The left end of a stereo camera housing stands on a cross bar of an underwater vehicle by means of this bracket, one a year. Measure from the housing's centre axis and the back of its front flange; left is as seen from in front of the camera. Behind the flange the body ends in a half circle of 26 mm radius about a point 75 mm to the left; it is 33 mm deep and has two M3 threads in its back, 91.3 mm to the left and 16.3 mm up and down. The bar is 8 mm thick, its top is 38 mm below the axis, and its front edge is level with the flange's back. It has 4.5 mm holes 122 mm to the left, 9 mm back, and 68 mm to the left, 15 mm back. A hand round the housing may pull this end forward with 200 N at the axis, in pool water.

The bracket is a socket with a foot, curved to suit the housing, so one piece is best printed: solid PETG, standing on its rear lip.

The socket is 0.15 mm larger in radius than the body. A 3 mm lip behind takes the two M3 screws. The wall is 15 mm thick in front and 5 mm at the back. The change between them leans at 45 degrees, so it prints without supports.

A pull of 200 N at 38 mm height tips the foot about its front edge with 7.6 N m. The fixings lie 9 and 15 mm behind that edge, so the harder loaded one sees 7,600 x 15 / (9² + 15²) = 370 N.

The outer fixing is a bolt through an 8 mm thick foot. The inner one lies under the housing, where no bolt head can be reached, so it is a heat-set M4 insert, screwed from below.

The part in CadQuery (millimetres):

```python
"""Left cradle, from the housing's centre axis and the back of its flange: x runs right as seen from the front, y up and z forward."""

import math
import cadquery as cq

CLEAR = {3: 3.4, 4: 4.5, 5: 5.5}
INSERT_D, INSERT_L = 5.6, 8  # the hole for an M4 heat-set insert, whose knurl is 6.3 across
SHELF_Z, SHELF_T = 199, 8  # underside of the cross bar, above the vehicle's feet as STEREO_Z is, and its thickness
CAMERA_BAR_FRONT = -243
STEREO_Y = CAMERA_BAR_FRONT
STEREO_Z = 245
STEREO_HALF = 75
STEREO_BODY_R = 26
STEREO_DEPTH = 33
STEREO_SEAL_R = 23
CRADLE_R, CRADLE_T, CRADLE_BACK_R, CRADLE_LIP, CRADLE_TIP, CRADLE_FOOT, CRADLE_END = 41, 14, 31, 3, 60, 8, 129
CRADLE_BOLT, CRADLE_SCREW = (122, -234), (68, -228)


def polar(r, angle):
    return r * math.cos(math.radians(angle)), r * math.sin(math.radians(angle))


def stadium(radius, depth, half=STEREO_HALF):
    return cq.Workplane("XY").slot2D(2 * (half + radius), 2 * radius).extrude(-depth)


STEREO_MOUNTS = [(STEREO_HALF + u, v) for u, v in (polar(STEREO_SEAL_R, a) for a in (-45, 45))]

bar, back = SHELF_Z + SHELF_T - STEREO_Z, -STEREO_DEPTH - CRADLE_LIP
flare = CRADLE_R - CRADLE_BACK_R

# The round body, cut off at its tip and at the cross bar
body = (
    cq.Workplane("XZ", origin=(STEREO_HALF, 0, 0))
    .polyline([
        (0, 0),
        (CRADLE_R, 0),
        (CRADLE_R, -CRADLE_T),
        (CRADLE_BACK_R, -CRADLE_T - flare),
        (CRADLE_BACK_R, back),
        (0, back),
    ])
    .close()
    .revolve(360, (0, 0), (0, 1))
    .intersect(
        cq.Workplane("XY")
        .box(CRADLE_END - CRADLE_TIP, 60 - bar, -back, centered=False)
        .translate((CRADLE_TIP, bar, back))
    )
)

foot = (
    cq.Workplane("XY")
    .polyline([
        (CRADLE_TIP, bar),
        (CRADLE_END, bar),
        (CRADLE_END, bar + CRADLE_FOOT),
        (CRADLE_END - 13, bar + CRADLE_FOOT),
        (CRADLE_END - 24, -8),
        (CRADLE_TIP, -8),
    ])
    .close()
    .extrude(back)
)

# Holes for the housing's screws, and those that open on the cross bar
mounts = cq.Workplane("XY", origin=(0, 0, back)).pushPoints(STEREO_MOUNTS).circle(CLEAR[3] / 2).extrude(CRADLE_LIP)
underside = cq.Workplane("XZ", origin=(0, bar, 0))
bolt_hole = (
    underside.center(CRADLE_BOLT[0], STEREO_Y - CRADLE_BOLT[1])
    .circle(CLEAR[4] / 2)
    .extrude(-CRADLE_FOOT)
)
screw_hole = (
    underside.center(CRADLE_SCREW[0], STEREO_Y - CRADLE_SCREW[1])
    .circle(INSERT_D / 2)
    .extrude(-(INSERT_L + 1.5))
)

cradle = (
    body.union(foot)
    .cut(stadium(STEREO_BODY_R + 0.15, STEREO_DEPTH))
    .cut(stadium(STEREO_BODY_R - 9, -back))
    .cut(mounts)
    .cut(bolt_hole)
    .cut(screw_hole)
)

result = cradle.mirror("YZ")
```
